- Rotary damper on a grill's lid, opening and closing a group of smoke outlets. There are two on each lid, 100,000 a year.
- Datum: the pivot, on the lid's flat top.
- Outlets: three 18 mm holes, evenly spaced on a 20.5 mm radius.
- Pivot: an M4 screw with a lock nut under the lid, pitch 0.7, tightened by the buyer.
- Finger pad: a rubber cap with a pocket 10 wide, 0.7 high and 9 deep, to be pushed on and stay on.
- Neighbours: nothing fixed stands within 50 mm of the pivot.
- It should turn with a finger, hold any setting and lie close to the lid.
- 200 C, smoke tar, rain.

Three holes on the same radius as the outlets open fully, and 60 degrees of turn shuts them. The centres are then 20.5 mm apart, which leaves 2.5 mm of metal between the edges.

A flat disc would either hang loose or bind on its screw. This one, 69 mm across in 0.8 mm 304, is pressed into a shallow dish, so only its rim touches the lid. Its face stands 0.4 mm up, and half a turn of the nut takes out 0.35 of that. The rim then presses with about 20 N, and friction holds the setting. How hard it turns does depend on the buyer's nut.

An 11 mm tab rises at 45 degrees from the rim, to lift the finger off the hot lid. It is wider than the cap's pocket, and a barb in each edge keeps the cap on.

CAD program (FreeCAD, mm):

```python
"""Damper disc. A dished spring: half a turn of the lock nut past contact presses its rim on the lid with about 20 N."""

from math import atan2, cos, radians, sin, tan
import FreeCAD as App
import Part
from FreeCAD import Vector

M4_HOLE = 4.5
AIR_D = 18
VENT_CIRCLE = 20.5
SHUT_TURN = 60  # half the pitch of the three holes; the tab stands midway between two
DISC_D, DISH_D, DISH_RUN, BOSS_D, BOSS_H, DISC_T, DISC_R = 69, 63.5, 0.5, 11.5, 1, 0.8, 0.8
DISH_H = 0.4  # room under the disc, which the nut draws nearly shut
TAB_W, TAB_ANGLE, TAB_BARE = 11, 45, 4
TAB_IN = 9
TAB_CORNER = 0.8
BARB_L, BARB_H = 4, 0.8  # a barb in each edge of the tab keeps the cap on
TAB_BEND = (DISC_R + DISC_T) * tan(radians(TAB_ANGLE / 2))  # from the outer corner to the end of the bend
TAB_X = DISC_D / 2 + TAB_BEND
TAB_FACE = App.Placement(Vector(TAB_X, 0, 0), App.Rotation(Vector(0, 1, 0), -TAB_ANGLE))


def disc_section():
    """Half the dished disc: boss, raised face, and the rim that rubs on the lid."""
    top = DISH_H + BOSS_H
    boss_slope = radians(45)
    rim_slope = atan2(DISH_H, DISH_RUN)

    def shoulder(x, z, angle):
        """A point of the rounded upper side, at an angle from the vertical about the lower corner."""
        return Vector(x + DISC_T * sin(angle), 0, z + DISC_T * cos(angle))

    rim = [shoulder(DISH_D / 2, DISH_H, a) for a in (rim_slope, rim_slope / 2, 0)]
    boss = [shoulder(BOSS_D / 2, top, a) for a in (boss_slope, boss_slope / 2, 0)]
    lower = Part.makePolygon([
        Vector(0, 0, top),
        Vector(BOSS_D / 2, 0, top),
        Vector(BOSS_D / 2 + BOSS_H, 0, DISH_H),
        Vector(DISH_D / 2, 0, DISH_H),
        Vector(DISH_D / 2 + DISH_RUN, 0, 0),
        Vector(DISC_D / 2, 0, 0),
        Vector(DISC_D / 2, 0, DISC_T),
        Vector(DISH_D / 2 + DISH_RUN + DISC_T * tan(rim_slope / 2), 0, DISC_T),
        rim[0],
    ])
    upper = Part.makePolygon([
        rim[2],
        Vector(BOSS_D / 2 + BOSS_H + DISC_T * tan(boss_slope / 2), 0, DISH_H + DISC_T),
        boss[0],
    ])
    middle = Part.makePolygon([boss[2], Vector(0, 0, top + DISC_T), Vector(0, 0, top)])
    edges = lower.Edges + [Part.Arc(*rim).toShape()] + upper.Edges + [Part.Arc(*boss).toShape()] + middle.Edges
    return Part.Face(Part.Wire(edges))


def tab_point(along, up):
    """A point of the tab's section, measured from the outer corner of the bend."""
    return TAB_FACE.multVec(Vector(along, 0, up))


def tab_section(length, root=DISC_D / 2 - 0.6):
    half = radians(TAB_ANGLE / 2)
    centre = Vector(DISC_D / 2, 0, DISC_R + DISC_T)
    middle = Vector(sin(half), 0, -cos(half))
    outer_start, outer_end = Vector(DISC_D / 2, 0, 0), tab_point(TAB_BEND, 0)
    inner_start, inner_end = tab_point(TAB_BEND, DISC_T), Vector(DISC_D / 2, 0, DISC_T)
    outer_bend = Part.Arc(outer_start, centre + middle * (DISC_R + DISC_T), outer_end).toShape()
    inner_bend = Part.Arc(inner_start, centre + middle * DISC_R, inner_end).toShape()
    tip = Part.makePolygon([outer_end, tab_point(length, 0), tab_point(length, DISC_T), inner_start])
    foot = Part.makePolygon([inner_end, Vector(root, 0, DISC_T), Vector(root, 0, 0), outer_start])
    return Part.Face(Part.Wire([outer_bend] + tip.Edges + [inner_bend] + foot.Edges))


tab = tab_section(TAB_BARE + TAB_IN).translated(Vector(0, -TAB_W / 2, 0)).extrude(Vector(0, TAB_W, 0))
tab_normal = TAB_FACE.Rotation.multVec(Vector(0, 0, 1))
corners = [
    e for e in tab.Edges
    if isinstance(e.Curve, Part.Line) and abs(e.Curve.Direction.dot(tab_normal)) > 0.9999
]
tab = tab.makeFillet(TAB_CORNER, corners)

heel = TAB_BARE + (TAB_IN + BARB_L) / 2
barb_points = [
    TAB_FACE.multVec(Vector(along, across, -DISC_T))
    for along, across in [(heel - BARB_L, TAB_W / 2), (heel, TAB_W / 2 - BARB_H), (heel, TAB_W / 2)]
]
barb = Part.Face(Part.makePolygon(barb_points + barb_points[:1])).extrude(tab_normal * (2 * DISC_T))
tab = tab.cut(barb).cut(barb.mirror(Vector(0, 0, 0), Vector(0, 1, 0)))

hole_h = 2 * (DISH_H + BOSS_H + DISC_T)
holes = [Part.makeCylinder(M4_HOLE / 2, hole_h)]
for i in range(3):
    angle = radians(SHUT_TURN + i * 120)
    centre = Vector(VENT_CIRCLE * cos(angle), VENT_CIRCLE * sin(angle), 0)
    holes.append(Part.makeCylinder(AIR_D / 2, hole_h, centre))

disc = disc_section().revolve(Vector(0, 0, 0), Vector(0, 0, 1), 360)
disc = disc.fuse(tab).removeSplitter()
for hole in holes:
    disc = disc.cut(hole)

result = disc
Part.show(result)
```
